- Closes the rear electronics bay of a spraying drone and carries the pivot of the battery's hold-down button.
- Datum: z = 0 on the screw seats, x = 0 at the bay edge facing the battery, y = 0 on the centreline.
- Bay rim corners: (0, ±164), (80, ±138), (65, ±38). A 3 mm foam gasket on it is squeezed to 2 mm.
- M3 threads at (-4, ±95), (82, ±125), (71.5, ±53), in a frame that shrinks differently.
- Battery socket, 24 x 48 mm, centred at x = 20, top at z = 24. Its flange at z = 19.8 carries another 3 mm gasket.
- The battery's contact lug passes over at z = 24.3.
- Button pivot: M6 at x = 46, seat at z = 40. It may see 63 N upward, up to 24 mm in front of the pivot.
- Full sun, pesticide, daily hosing.
- 10,000 a year.

Sun and hosing point to ASA, and the outline with its raised middle to injection moulding. A 2.5 mm flange follows the rim and presses the gasket. The six screw holes are slots of 3.4 x 4.6 mm pointing to the middle, so cover and frame can shrink and warm up differently.

The middle rises to z = 24, level with the socket and 0.3 mm under the battery's lug, and slopes away to both sides so that water runs off. Its wall is 2.2 mm, which leaves the socket's gasket 2 mm. The window is 25 x 49 mm, half a millimetre clear all round.

The button needs its seat 16 mm higher, so a 14 mm post stands there, cored for an M6 insert. On a thin roof it would rock under 63 N. Three ribs, 1.8 mm thick and up to 12 mm deep, run under it and lead the pull into the back wall.

The model, in CadQuery:

```python
"""Rear cover. y and z as in the brief; the bay edge facing the battery, the brief's x = 0, lies at x = 174 here."""

import math
import cadquery as cq

SIDE_X, SIDE_Y, END_X = 434, 835, 688
SIDE_ARM, END_ARM = 665, 412  # fold pin to motor axis
SIDE_FOLD = 112
END_FOLD = 90
FORK_BACK = {SIDE_FOLD: 41, END_FOLD: 27}  # fold pin to the frame's pad


class Arm:
    def __init__(self, x, y, heading, pin_z, rise, length, fold):
        self.x, self.y, self.heading = x, y, heading
        self.pin_z, self.rise = pin_z, rise
        self.length, self.fold = length, fold


REAR_LEFT = Arm(SIDE_X, -SIDE_Y, 287.5, 456, 0.6, SIDE_ARM, SIDE_FOLD)
TAIL = Arm(END_X, 0, 0, 495, 0.6, END_ARM, END_FOLD)
ROOT_OUT = 9.5
ROOT_HALF = 33
TRAY_WALL = 2.5
SHELL_WALL = 2.2
LUG_R = 5
GASKET_GAP = 2
DRAFT = 1
PIN_DRAFT = 0.6
ROOT_ROUND = 1
RAIL_TOP = 527
REAR_RIM = RAIL_TOP
REAR_FRONT = 174
REAR_TOP = 553
REAR_HALF = 164
REAR_CROWN = (172, 76, (150, 160, 233, 260))
BATTERY_TOP = 569
SOCKET_X = 194
LATCH_X = 220
CLEAR = {3: 3.4, 4: 4.5, 5: 5.5, 6: 6.6}
INSERT_LENGTH = {3: 6, 4: 6, 5: 7, 6: 8}  # heat-set, 1 mm larger than their thread
Z = cq.Vector(0, 0, 1)


def sin(degrees):
    return math.sin(math.radians(degrees))


def cos(degrees):
    return math.cos(math.radians(degrees))


def tan(degrees):
    return math.tan(math.radians(degrees))


def peg(at, d, length, draft, along=Z):
    """A boss, pin or bore that starts at a point, d across, and widens by its draft."""
    return cq.Workplane(obj=cq.Solid.makeCone(d / 2, d / 2 + length * tan(draft), length, cq.Vector(*at), along))


def outline(points, radius=0, plane="XY", z=0):
    """A closed wire through corner points, rounded by one radius or by one for each corner."""
    radii = radius if isinstance(radius, list) else [radius] * len(points)
    corners, ends = [cq.Vector(*point) for point in points], []
    for before, corner, after, r in zip(corners[-1:] + corners, corners, corners[1:] + corners[:1], radii):
        back, on = (before - corner).normalized(), (after - corner).normalized()
        half = back.getAngle(on) / 2
        bend = [corner]
        if r:
            reach = r / math.tan(half)
            middle = corner + (back + on).normalized() * (r / math.sin(half) - r)
            bend = [corner + back * reach, middle, corner + on * reach]
        ends.append([(p.x, p.y) for p in bend])
    wire = cq.Workplane(plane, origin=(0, 0, z)).moveTo(*ends[0][0])
    for bend, following in zip(ends, ends[1:] + ends[:1]):
        if bend[1:]:
            wire = wire.threePointArc(bend[1], bend[2])
        wire = wire.lineTo(*following[0])
    return wire.close()


def inset(points, by):
    """The corners of an outline whose sides have all moved inward."""
    corners = [cq.Vector(*p) for p in points]
    hand = math.copysign(1, sum(a.cross(b).z for a, b in zip(corners, corners[1:] + corners[:1])))
    moved = []
    for before, corner, after in zip(corners[-1:] + corners, corners, corners[1:] + corners[:1]):
        m, n = Z.cross(corner - before).normalized() * hand, Z.cross(after - corner).normalized() * hand
        moved.append((corner + (m + n) * (by / (1 + m.dot(n)))).toTuple()[:2])
    return moved


def both_sides(half):
    return half + [(x, -y) for x, y in reversed(half)]


def lofted(*outlines):
    return cq.Workplane(obj=cq.Solid.makeLoft([o.val() for o in outlines], True))


def rib(x0, x1, y, half, root, tip, draft=1.5, radius=0.5):
    """A drafted rib, pad or pocket that narrows from its root to its tip along z."""
    less = abs(tip - root) * tan(draft)
    return lofted(
        outline(both_sides([(x0, -half), (x1, -half)]), radius, z=root),
        outline(both_sides([(x0 + less, less - half), (x1 - less, less - half)]), radius, z=tip),
    ).translate((0, y, 0))


def blend(piece, bodies, radius=ROOT_ROUND):
    """Adds ribs or bosses to the piece, and rounds their roots."""

    def at_root(edge):
        middle = cq.Vertex.makeVertex(*edge.positionAt(0.5).toTuple())
        return all(middle.distance(body.val()) < 0.005 for body in (bodies, piece))

    return piece.union(bodies).edges().filter(at_root).fillet(radius)


def insert_bore(at, along, size, depth):
    """The cored hole of a heat-set insert, at the root of its knurl."""
    return peg(at, size + 1 + 1.2 * INSERT_LENGTH[size] * tan(PIN_DRAFT), depth, -PIN_DRAFT, along)


def root(arm):
    """On the fold pin: x along the arm, z up."""
    reach = arm.length * cos(arm.rise)
    return (
        cq.Location((arm.x - reach * cos(arm.heading), arm.y - reach * sin(arm.heading), arm.pin_z))
        * cq.Location((0, 0, 0), (0, 0, 1), arm.heading)
        * cq.Location((0, 0, 0), (0, 1, 0), -arm.rise)
    )


def pad(arm):
    return root(arm) * cq.Location((-FORK_BACK[arm.fold], 0, 0))


def wall_behind(arm, rim, out=ROOT_OUT):
    """The two corners of a frame's rim behind an arm's pad."""
    return [(pad(arm) * cq.Location((-out, y, rim - arm.pin_z))).toTuple()[0][:2] for y in (ROOT_HALF + 5, -ROOT_HALF - 5)]


def lugs(plan, spots):
    """The cover screws: each lies outside one side of the rim, at a share of its length, left and right."""
    ring = inset(plan, 1 - LUG_R)
    return both_sides([tuple(a + (b - a) * share for a, b in zip(ring[side], ring[side + 1])) for side, share in spots])


REAR_PLAN = both_sides([(REAR_FRONT, -REAR_HALF), wall_behind(REAR_LEFT, REAR_RIM, ROOT_OUT + 3)[0], wall_behind(TAIL, REAR_RIM)[1]])
REAR_LUGS = lugs(REAR_PLAN, [(-1, 0.78), (1, 0.15), (1, 0.85)])
SOCKET_HALF, SOCKET_W = 24, 24


def hood(plan, crown, high, wall, cove=0):
    """The raised middle of a cover, from the gasket up. With a wall: the room under it."""
    foot, top, lengthwise = crown
    prisms = []
    for (a, b, c, e), plane in (((-foot, -top, top, foot), "YZ"), (lengthwise, "XZ")):
        profile = [(a, -20), (a, 3), (b, high), (c, high), (e, 3), (e, -20)]
        prisms.append(outline(inset(profile, wall), [0, 0, 14 - wall, 14 - wall, 0, 0], plane).extrude(300, both=True))
    sides = lofted(*[outline(inset(plan, 0.5 + wall + z * tan(2)), 5 - wall, z=z) for z in (-wall, high + 1)])
    body = prisms[0].intersect(prisms[1]).intersect(sides)
    if cove:  # where the side walls meet the roof
        walls = body.faces().filter(lambda f: f.BoundingBox().zmin < 0)
        body = walls.edges().filter(lambda e: e.BoundingBox().zmin > 0).fillet(cove)
    return body


COVER_SLOT = 4.6


def cover_flange(plan, screws):
    """The screws' slots point to the middle, so that cover and frame may shrink differently."""
    middle = sum(x for x, _ in screws) / len(screws)
    flange = outline(plan, 5).extrude(TRAY_WALL)
    flange = flange.union(cq.Workplane("XY").pushPoints(screws).circle(LUG_R).extrude(TRAY_WALL))
    for x, y in screws:
        angle = math.degrees(math.atan2(y, x - middle))
        flange = flange.cut(cq.Workplane("XY", origin=(x, y, 0)).slot2D(COVER_SLOT, CLEAR[3], angle).extrude(TRAY_WALL))
    return flange


REAR_HIGH, LATCH_POST = REAR_TOP - REAR_RIM - GASKET_GAP, BATTERY_TOP - REAR_TOP
GATE_FLAT = REAR_LUGS[0][0] - LUG_R + 0.5  # on the tips of the lugs behind the battery


def make_rear_cover():
    # they lead the latch's pull into the back wall
    left, middle, right = [rib(LATCH_X - 9, LATCH_X + 30, y, 0.95, REAR_HIGH, REAR_HIGH - 14, DRAFT) for y in (-5.5, 0, 5.5)]
    ribs = left.union(middle).union(right).intersect(hood(REAR_PLAN, REAR_CROWN, REAR_HIGH, 1.5))

    cover = (
        cover_flange(REAR_PLAN, REAR_LUGS)
        .cut(cq.Workplane("YZ", origin=(GATE_FLAT, 0, 0)).rect(400, 20).extrude(-20))
        .union(hood(REAR_PLAN, REAR_CROWN, REAR_HIGH, 0))
        .cut(hood(REAR_PLAN, REAR_CROWN, REAR_HIGH, SHELL_WALL, 0.7))
    )
    cover = blend(cover, ribs, 0.6)
    latch = (LATCH_X, 0, REAR_HIGH + LATCH_POST)
    cover = blend(cover, peg(latch, 14, LATCH_POST + 1, DRAFT, -Z))
    cover = cover.cut(insert_bore(latch, -Z, 6, LATCH_POST - 1))

    # the battery socket looks through here
    window = (
        cq.Workplane("XY", origin=(SOCKET_X, 0, REAR_HIGH))
        .rect(SOCKET_W + 1, 2 * SOCKET_HALF + 1)
        .extrude(-SHELL_WALL)
        .edges("|Z")
        .fillet(3)
    )
    return cover.cut(window)


result = make_rear_cover()
```
